Design the shaft that takes torque from a worm reducer out to a track's sprocket. All distances are from the robot's middle, outward. The reducer has a hollow 25 mm output with an 8 mm keyway from 6.5 to 100.5 mm. Two 30205 taper roller bearings, 25 mm bore, stand back to back with the backs of their cones at 104 and 160, a loose spacer between them, and a circlip and shims inside the inner one. A 32 mm shaft seal lies between 162 and 169. The sprocket's keyed 25 mm hub runs from 187 to 223 and is held by an M10 end screw; the sprocket's plane is at 212. Torque is 57 N m rated and 140 peak at 100 rpm, with up to 2 kN of radial load in that plane and 500 N of side thrust at a radius of 95 mm. The yearly need is 120.

The bores fix most diameters, so the questions are shoulders and strength. I turn it from C45, 190.5 mm long, from 32 to 222.5. A 32 mm collar from 160 to 187 does three jobs: the outer bearing stops on it, the seal runs on it, and the hub butts against it. The seal goes on over its outer edge, lip first. A 0.5 mm chamfer would leave 31 mm there, where the lip can catch and tear, so that edge has a lead-in of 1.5 mm a side at 20 degrees, down to 29 mm. It is 4.1 mm long and ends at 182.9, well short of the seal. The hub keeps a ring from 26 to 29 mm to butt on, less its keyway: 25 kN from the end screw presses that with about 210 MPa, and C45 yields at 300 or more.

At the collar's inner face, 2 kN × 52 mm and the thrust's 48 N m add up to 152 N m, or 99 MPa on 25 mm. Twisting is worst at a keyway: 140 N m on the 21 mm left there is 77 MPa.

The bending reverses at every turn, and in a sharp corner the stress would peak at three times the 99 MPa or more, about 300, where C45 stands 250 or so for good. So the collar's inner face has a 0.8 mm fillet, which clears the cone's 1 mm corner and brings the peak to about 2.1 × 99 = 208 MPa. At the outer face a 0.4 mm fillet fits inside the hub's 0.5 mm chamfer.

The bearing seats are ground to 25.015 mm, with a 24.9 relief between them so that the outer cone, which goes on from the inner end, isn't pressed over the whole length. The ends are 24.98 and slide into reducer and hub. The keys are 50 and 28 mm long. The short one works hardest: 11.2 kN on 20 × 3 mm of straight flank is 187 MPa at the peak.

The part in CadQuery (millimetres):

```python
"""Drive shaft. z is the distance from the robot's middle; the keys face +x."""

import math
import cadquery as cq

PITCH = {3: 0.5, 4: 0.7, 5: 0.8, 6: 1, 8: 1.25, 10: 1.5, 12: 1.75, 16: 1.5, 20: 1.5, 22: 1.5, 32: 1.5}
LEAD_IN = 0.5
DRIVE_CLIP = 23.9
CLIP_T = 1.2
CLIP_SLOT = 1.3
HULL_X = 104
HOUSING_L = 66
TAPER_BORE = 25
TAPER_T = 16.25
SHIM = (25.06, 35, 1.5)  # DIN 988: a pack of 1.0 to 1.6 is picked, in steps of 0.05, to fill what cones and spacer leave of the 57.5 between collar and circlip
SHAFT_RELIEF = 24.9
SEAL_ROOM = 10
SHAFT_IN, SHAFT_SEAT, SHAFT_END_D, COLLAR_D, COLLAR_L = 32, 25.015, 24.98, 32, 27
COLLAR_X = HULL_X + HOUSING_L - SEAL_ROOM
HUB_L = 36
HUB_X = COLLAR_X + COLLAR_L
SEAL_LEAD = 1.5  # a side, at 20 degrees
SEAL_LEAD_L = SEAL_LEAD / math.tan(math.radians(20))
CONE_FILLET, HUB_FILLET = 0.8, 0.4  # inside the bearing cone's 1 mm corner and the hub's 0.5 mm chamfer
SHAFT_OUT, SHAFT_TAP = HUB_X + HUB_L - 0.5, 22
KEY_W = 8
KEY_H = 7
KEY_DEEP = 4
KEYS = ((66, 50), (HUB_X + 17.5, 28))  # middle x and length, in the reducer and in the hub


def turned(profile):
    """A solid of revolution about z, from (diameter, z) points."""
    points = [(d / 2, z) for d, z in profile]
    return cq.Workplane("XZ").polyline(points).close().revolve(360, (0, 0, 0), (0, 1, 0))


def tapped(d, deep, z):
    """A blind thread that runs down from z, drilled three pitches deeper."""
    core, floor = d - PITCH[d], deep + 3 * PITCH[d]
    point = core / 2 * math.tan(math.radians(20))
    return turned([(0, z), (d, z), (d, z - deep), (core, z - deep), (core, z - floor), (0, z - floor - point)])


def rim(part, d, z):
    """The round edge of that diameter at that height."""
    return part.edges("%CIRCLE").filter(lambda e: abs(2 * e.radius() - d) < 0.002 and abs(e.Center().z - z) < 0.002)


CLIP_X = HULL_X - SHIM[2] - CLIP_T

shaft = turned([
    (0, SHAFT_IN),
    (SHAFT_END_D - 2 * LEAD_IN, SHAFT_IN),
    (SHAFT_END_D, SHAFT_IN + LEAD_IN),
    (SHAFT_END_D, CLIP_X),
    (DRIVE_CLIP, CLIP_X),
    (DRIVE_CLIP, CLIP_X + CLIP_SLOT),
    (SHAFT_END_D, CLIP_X + CLIP_SLOT),
    (SHAFT_END_D, HULL_X),
    (SHAFT_SEAT, HULL_X),  # m6 for the bearings, ground
    (SHAFT_SEAT, HULL_X + TAPER_T),
    (SHAFT_RELIEF, HULL_X + TAPER_T),
    (SHAFT_RELIEF, COLLAR_X - TAPER_T),
    (SHAFT_SEAT, COLLAR_X - TAPER_T),
    (SHAFT_SEAT, COLLAR_X),
    (COLLAR_D - 2 * LEAD_IN, COLLAR_X),
    (COLLAR_D, COLLAR_X + LEAD_IN),  # the seal runs here, ground
    (COLLAR_D, HUB_X - SEAL_LEAD_L),  # the seal goes on over this, lip first
    (COLLAR_D - 2 * SEAL_LEAD, HUB_X),
    (SHAFT_END_D, HUB_X),
    (SHAFT_END_D, SHAFT_OUT - LEAD_IN),
    (SHAFT_END_D - 2 * LEAD_IN, SHAFT_OUT),
    (0, SHAFT_OUT),
])
shaft = rim(shaft, SHAFT_SEAT, COLLAR_X).fillet(CONE_FILLET)
shaft = rim(shaft, SHAFT_END_D, HUB_X).fillet(HUB_FILLET)

for z, length in KEYS:
    key = cq.Workplane("YZ", origin=(TAPER_BORE / 2 - KEY_DEEP, 0, z)).slot2D(length, KEY_W, 90).extrude(KEY_H)
    shaft = shaft.cut(key)

result = shaft.cut(tapped(10, SHAFT_TAP, SHAFT_OUT))
```
